A switch's main shaft works a door lock through a link, and this short arm passes on the motion. It is fixed on the outer end of a steel collar, 50 mm in diameter and 25 mm long. A 10 mm cross hole through the middle of that collar's length has to stay free for its pin. The link hangs on a 7.8 mm pin, 62 mm from the shaft's axis, and runs close along the arm's inner face. The shaft snaps through 60° in about 0.1 s; allow 200 N at the pin for the inertia of the lock. It stands in a sheltered part of an outdoor cabinet. One goes into each of 300 cabinets a year.

With 200 N at 62 mm the arm carries only 12 N m, so room for the weld decides more than strength. I laser-cut it from 4.76 mm mild steel plate.

The cross hole begins 7.5 mm from the collar's end. Set flush with that end, the plate leaves 2.7 mm for a small fillet weld before the hole. Thicker plate would use up that room.

The bore is 50.2 mm and slips over the collar. Round it stands a ring about 10 mm wide, which tapers to a radius of 10 mm at the link's pin. The 8 mm hole there sees 200 / (8 x 4.76) = 5 MPa. The part is zinc-plated after welding.

The part in CadQuery (millimetres):

```python
"""Lock arm."""

from math import acos, cos, degrees, radians, sin
import cadquery as cq

PLATE = 4.76
WELD_GAP = 0.2
LINK_PIN = 8
HUB_D = 50
LOCK_ARM_R = 62
LOCK_LINK_W, LOCK_RING = 20, 10


def polar(r, angle):
    return r * cos(radians(angle)), r * sin(radians(angle))


def tapered(hub, length, tip):
    """Outline of a lever along X, with the radii hub and tip."""
    lean = degrees(acos((hub - tip) / length))
    hub_x, hub_y = polar(hub, lean)
    tip_x, tip_y = polar(tip, lean)
    return (
        cq.Workplane("XY")
        .moveTo(hub_x, hub_y)
        .threePointArc((-hub, 0), (hub_x, -hub_y))
        .lineTo(length + tip_x, -tip_y)
        .threePointArc((length + tip, 0), (length + tip_x, tip_y))
        .close()
    )


hub = HUB_D
length = LOCK_ARM_R

result = (
    tapered(hub / 2 + LOCK_RING, length, LOCK_LINK_W / 2)
    .extrude(PLATE)
    .faces(">Z")
    .workplane(origin=(0, 0, 0))
    .hole(hub + WELD_GAP)
    .pushPoints([(length, 0)])
    .hole(LINK_PIN)
)
```
